The left and right landing skids of a spraying drone are aluminium tubes, 25 mm outside and 21 mm inside, whose ends face each other under the frame. This part joins each pair of ends in line, so that the legs' bending passes from one side to the other instead of into a thin frame plate. With the middle between the tubes as datum, their ends stand at ±10 mm, and clamps grip them from outside between 16 and 40 mm out, and again between 76 and 100 mm. A 3 g landing at full load brings up to 119 N·m. Nothing may stand out beyond the tubes' outside. It gets wet and muddy, and 600 are needed a year.

A plug inside the tubes keeps the outside free for the clamps. It should be at least as strong as what it joins: the 25 × 21 tube has a section modulus of 770 mm³, and a 20.7 mm bar with an 11 mm bore has 801 mm³. At 119 N·m that is 149 MPa, against about 276 MPa yield for 6061-T6.

It is 150 mm long, so 65 mm enters each tube, about three diameters, and reaches right through under the inner clamps. The 0.3 mm of clearance lets it slide in by hand, and the ends are chamfered.

A 23 mm collar, 20 mm wide, fills the gap between the tubes and stops the plug from wandering into either one. Turning from bar gives all of this, with the bore drilled from both ends.

The part in build123d (millimetres):

```python
"""Leg joiner."""

from build123d import *

ARM_Z = 425  # height of the arm tubes' axes
SHEET, FRAME_GAP = 2, 50
FLOOR_Z = ARM_Z - FRAME_GAP / 2
BELLY_Z = FLOOR_Z - SHEET
LEG_YS = (-178, 290)
LEG_D = 25
JOINER_D, JOINER_BORE, JOINER_LENGTH, JOINER_COLLAR = 20.7, 11, 150, 23  # it is as strong as the tubes, and takes their moments off the plate
SADDLE_RISE = 20
LEG_Z = BELLY_Z - SADDLE_RISE
SKID_PATH = [(10, LEG_YS[0], LEG_Z), (192, LEG_YS[0], LEG_Z), (325, -346, LEG_D / 2), (328, 350, LEG_D / 2), (222, LEG_YS[1], LEG_Z), (10, LEG_YS[1], LEG_Z)]


def outline(points, plane=Plane.XY, radius=0):
    """A closed polygon on a plane, its corners rounded if a radius is given."""
    with BuildSketch(plane) as sketch:
        with BuildLine():
            Polyline(*points, close=True)
        make_face()
        if radius:
            fillet(sketch.vertices(), radius)
    return sketch.sketch


def both_sides(half):
    """The outline of which half is the right side, here from the bore outward; the left side mirrors it."""
    return [*half, *[(-x, y) for x, y in reversed(half)]]


JOINER_HALF = [
    (JOINER_LENGTH / 2, JOINER_D / 2 - 1), (JOINER_LENGTH / 2 - 1, JOINER_D / 2), (SKID_PATH[0][0], JOINER_D / 2), (SKID_PATH[0][0], JOINER_COLLAR / 2),
]

with BuildPart() as joiner:
    revolve(outline(both_sides([(JOINER_LENGTH / 2, JOINER_BORE / 2), *JOINER_HALF])), Axis.X)

result = joiner.part
```
